Design the body of a 5 W engraving laser. It holds the diode, gets rid of 8.5 W of heat, and keeps smoke off the lens.

Datum is the top face, where a 40 x 40 mm fan blows down; M3 screws come through it on a 32 mm square and reach 6.4 mm in. The diode is a brass barrel, 16 mm across and 30 mm long, with its upper end 40 mm below datum and an 8 mm lens ring under it. Its two wires must get out sideways below the fan. A carrier plate bolts flat to the back by M3 screws, 10 mm to either side of the middle, 10 and 34 mm down, reaching 5.2 mm in. A square tube, 40 mm outside and 36 mm inside, is glued round the lower end as an eye shield.

Yearly need: 1,000. There is money for one special tool.

Fins and air ways all run the way the fan blows, so one section can carry them: 6063-T6, extruded, sawn to 75 mm, then milled at both ends.

Three sides have seven gaps each, 1.8 mm wide and 5.5 mm deep; the back is plain for the carrier plate. That makes about 350 mm of edge over 71 mm, or 0.025 m². At an assumed 25 W/m²K, 8.5 W raises it 14 K, to be tested.

Four curved air ways surround the core and blow past the lens to clear smoke. A 36 mm recess, 4 mm deep, spreads the fan's air to them and to the middle five gaps of each side; the outer gaps get little. A 7 mm groove lets the wires out.

The barrel slides 35 mm up a 16 mm bore until it meets the 13 mm core hole, and an M4 set screw from the back holds it. The lower 4 mm is milled to 35.6 mm square for the shield.

The part in CadQuery (millimetres):

```python
"""Heat sink. Its lower end lies on z = 0."""

import math
import cadquery as cq

PITCH = {2.5: 0.45, 3: 0.5, 4: 0.7, 5: 0.8, 6: 1.0}
TAP_DRILL = {2.5: 2.05, 3: 2.5, 4: 3.3, 5: 4.2, 6: 5.0}
TAP_RUNOUT = 2  # pitches of drilled hole under a blind thread
DRILL_POINT = 140
LEAD_IN = 0.4
LASER_S, LASER_HOLES = 40, 32
SINK_Z, SINK_SPIGOT = (127, 202), 4
FINS, FIN_PITCH, FIN_GAP, FIN_DEPTH = 7, 3.8, 1.8, 5.5
SINK_BORE = 13
BARREL_D = 16
BARREL_SINK = 35
SINK_SCREWS = [(x, z) for x in (-10, 10) for z in (168, 192)]
BARREL_SCREW_Z, LEAD_GROOVE, SINK_THREAD = 147, 7, 8
PLENUM_D, PLENUM = 36, 4  # under the fan; it feeds the fins and the air ways
AIR_R, AIR_SPOKE = (10, 13.3), 6  # four air ways round the core blow the smoke off the lens
SHIELD_WALL = 2
SHIELD_PLAY = 0.2


def drill_depth(size, depth):
    return depth + TAP_RUNOUT * PITCH[size]


def point_length(d):
    return d / 2 / math.tan(math.radians(DRILL_POINT / 2))


def tapped(places, size, depth):
    """A blind tapped hole down from each current place."""
    drill = TAP_DRILL[size]
    bottom = drill_depth(size, depth)
    tool = (
        cq.Workplane("XZ")
        .polyline([
            (0, 0),
            (size / 2, 0),
            (size / 2, -depth),
            (drill / 2, -depth),
            (drill / 2, -bottom),
            (0, -bottom - point_length(drill)),
        ])
        .close()
        .revolve(360, (0, 0), (0, 1))
        .val()
    )
    return places.eachpoint(lambda loc: tool.moved(loc), True)


def seat(d, depth):
    """A bore with a lead-in, up from z = 0."""
    return (
        cq.Workplane("XZ")
        .polyline([(0, 0), (d / 2 + LEAD_IN, 0), (d / 2, LEAD_IN), (d / 2, depth), (0, depth)])
        .close()
        .revolve(360, (0, 0), (0, 1))
    )


SINK_L = SINK_Z[1] - SINK_Z[0]
SPIGOT_S = LASER_S - 2 * SHIELD_WALL - 2 * SHIELD_PLAY
SPIGOT_ROUND = 1


def fin_gaps():
    """Fins on the front and both sides; the back, at +y, is plain."""
    front = (
        cq.Workplane("XY", origin=(0, -(LASER_S - FIN_DEPTH) / 2, 0))
        .rarray(FIN_PITCH, 1, FINS, 1)
        .rect(FIN_GAP, FIN_DEPTH)
        .extrude(SINK_L)
    )
    return [front.rotate((0, 0, 0), (0, 0, 1), angle) for angle in (-90, 0, 90)]


def air_ways():
    return (
        cq.Workplane("XY")
        .circle(AIR_R[1])
        .circle(AIR_R[0])
        .extrude(SINK_L)
        .cut(cq.Workplane("XY").rect(LASER_S, AIR_SPOKE).extrude(SINK_L))
        .cut(cq.Workplane("XY").rect(AIR_SPOKE, LASER_S).extrude(SINK_L))
        .edges("|Z")
        .fillet(1)
    )


sink = (
    cq.Workplane("XY")
    .rect(LASER_S, LASER_S)
    .extrude(SINK_L)
    .edges("|Z")
    .fillet(1)
    .faces(">Z")
    .workplane()
    .hole(SINK_BORE)
)
for gaps in fin_gaps():
    sink = sink.cut(gaps)
sink = sink.cut(air_ways())

spigot = cq.Workplane("XY").rect(SPIGOT_S, SPIGOT_S).extrude(SINK_SPIGOT).edges("|Z").fillet(SPIGOT_ROUND)
sink = sink.cut(cq.Workplane("XY").rect(LASER_S + 1, LASER_S + 1).extrude(SINK_SPIGOT).cut(spigot))
sink = sink.cut(seat(BARREL_D, BARREL_SINK))

top = cq.Workplane("XY", origin=(0, 0, SINK_L))
sink = (
    sink.cut(top.circle(PLENUM_D / 2).extrude(-PLENUM))
    .cut(top.center(LASER_S / 2, 0).rect(LASER_S, LEAD_GROOVE).extrude(-PLENUM))
    .cut(tapped(top.rarray(LASER_HOLES, LASER_HOLES, 2, 2), 3, SINK_THREAD))
)

back = cq.Workplane("ZX", origin=(0, LASER_S / 2, 0))
sink = sink.cut(
    tapped(back.pushPoints([(z - SINK_Z[0], x) for x, z in SINK_SCREWS]), 3, SINK_THREAD - 2)
).cut(back.pushPoints([(BARREL_SCREW_Z - SINK_Z[0], 0)]).circle(4 / 2).extrude(-LASER_S / 2))

result = sink
```
